- One of two equal pieces that close round the wire shelf of a hanging pot rack and carry it. The other is this one turned 180 degrees about the vertical; they meet at y = 0.
- Datum: shelf centre, on the axes of the cross wires; x along, y across, z up.
- Inside it: a steel wire panel 755.8 x 435.8, corner radius 32.9, cross wires 26 apart. Two 5 mm cross rods end on the long side at x = ±124, their tops at z = 4.4.
- Outside it: two bracket feet, 18 wide, bear on the plane y = -220 at x = ±220. An M5 screw goes through each at z = -5.
- Load: 83 N down, mostly through the rods, taken up at the feet, which push inward with 41 N each.
- Lids on the wires should meet some edge before they slide off.
- Steamy kitchen; no press tools.
- 6,000 a year.

The load enters at the rods and leaves at the feet, 96 mm further out, so the long side bends by 42 N x 96 mm = 4,000 N·mm. Mild steel flat of 18 x 2 on edge takes that at 37 MPa. The same bar laid flat would see about 335, over its yield of 235.

The piece is a U, cropped from bar and bent the easy way at two corners of 35 mm outside radius, so one former does both. Splitting the frame in the short sides keeps both screw holes in one piece, where one jig sets their distance. It also lets the halves be clamped in against the panel before the seams are welded.

The top edge stands at z = 5, a low rim 4 above the cross wires and 0.6 above the rods. The holes are 6 mm, to leave an M5 screw room after powder coating. Cross wires beside each foot take its inward push.

CAD program (FreeCAD, mm):

```python
"""Frame half; z = 0 is its lower edge, 13 below the axes of the cross wires."""

import FreeCAD as App
import Part
from FreeCAD import Vector

BAR_W = 18
FRAME_T = 2
FRAME_L, FRAME_W, CORNER_R = 760, 440, 35
BOLT_HOLE, BOLT_Z = 6, 8  # for M5, with room for the coat
BRACKET_X = 220


def rounded_block(inset):
    """The front half, from the left seam to the right one, set in from the outside."""
    length = FRAME_L - 2 * inset
    front = inset - FRAME_W / 2
    block = Part.makeBox(length, -front, BAR_W, Vector(-length / 2, front, 0))
    corners = [
        e
        for e in block.Edges
        if abs(e.tangentAt(e.FirstParameter).z) > 0.9 and e.CenterOfMass.y < front + 1
    ]
    return block.makeFillet(CORNER_R - inset, corners)


bolt_holes = [
    Part.makeCylinder(BOLT_HOLE / 2, FRAME_W / 2, Vector(x, 0, BOLT_Z), Vector(0, -1, 0))
    for x in (-BRACKET_X, BRACKET_X)
]

frame = rounded_block(0).cut(rounded_block(FRAME_T))
for hole in bolt_holes:
    frame = frame.cut(hole)

result = frame
Part.show(result)
```
